A model excavator's tower is two upright plates. Near the foot, something must set their distance and keep them parallel, so that the pivot rods higher up run square.

- The plates' inner faces are 28.7 mm apart, and each plate is 2.5 mm thick.
- Each has a level slot 10.8 x 2.5 mm, its middle 12.5 mm above the base and on the tower's centre line.
- At that height the plates are 35.5 mm deep, front to back. Stay within this, and below 20 mm above the base, as a water hose passes higher up.
- Nothing may stand out beyond the plates' outer faces.
- Pupils push it in by hand, without glue.
- Quantity: 20,000 a year.

Parallelism comes from long shoulders, so this is a flat plate 28 mm deep and exactly 28.7 mm wide between the tower plates. That depth uses most of the 35.5 mm available, and the shoulders bear on either side of each slot.

One tab a side, 11 mm long, enters the 10.8 mm slot and grips by its ends. The tabs reach 2.5 mm, so they finish flush outside. Their corners are chamfered 0.4 mm as a lead-in.

Laser-cut 2.5 mm plywood matches the slot's width. Lying level, the plate's top is 13.75 mm above the base, clear of the hose.

The part in build123d (millimetres):

```python
"""Tower floor, drawn flat on z = 0. In the tower this underside is 11.25 mm above the base; x runs front to back, y from plate to plate."""

from build123d import *

PLY = 2.5  # basswood craft plywood; the slots are cut to the sheet's true thickness
TAB_LEAD = 0.4  # lead-in on a tab's corners
SIDE_PLAY = 0.1  # between neighbours that are pushed together on a rod
FORK_PLAY = 0.2  # a side, where the boom turns in the tower and in the stick
NIB_R = 0.2  # nibs: the stubs of the bridges that hold the piece in the kit's press-out sheet
WASHER_T = 2
WIDE_TAB = 11
FLOOR_L = 28
BARREL_D = 14
CHEEK_GAP = BARREL_D + 0.1
BOOM_GAP = CHEEK_GAP + 2 * (PLY + SIDE_PLAY)
TOWER_GAP = BOOM_GAP + 2 * (PLY + WASHER_T + FORK_PLAY)


def tab_corners(outline, *gaps):
    """The outer corners of the tabs that pass through two side plates with that gap."""
    return [v for v in outline.vertices() for gap in gaps if abs(abs(v.Y) - gap / 2 - PLY) < 1e-6]


with BuildPart() as floor:
    with BuildSketch() as outline:
        Rectangle(FLOOR_L, TOWER_GAP)
        Rectangle(WIDE_TAB, TOWER_GAP + 2 * PLY)
        chamfer(tab_corners(outline, TOWER_GAP), TAB_LEAD)
        with GridLocations(FLOOR_L, 0, 2, 1):  # nibs
            Circle(NIB_R)
    extrude(amount=PLY)

result = floor.part
```
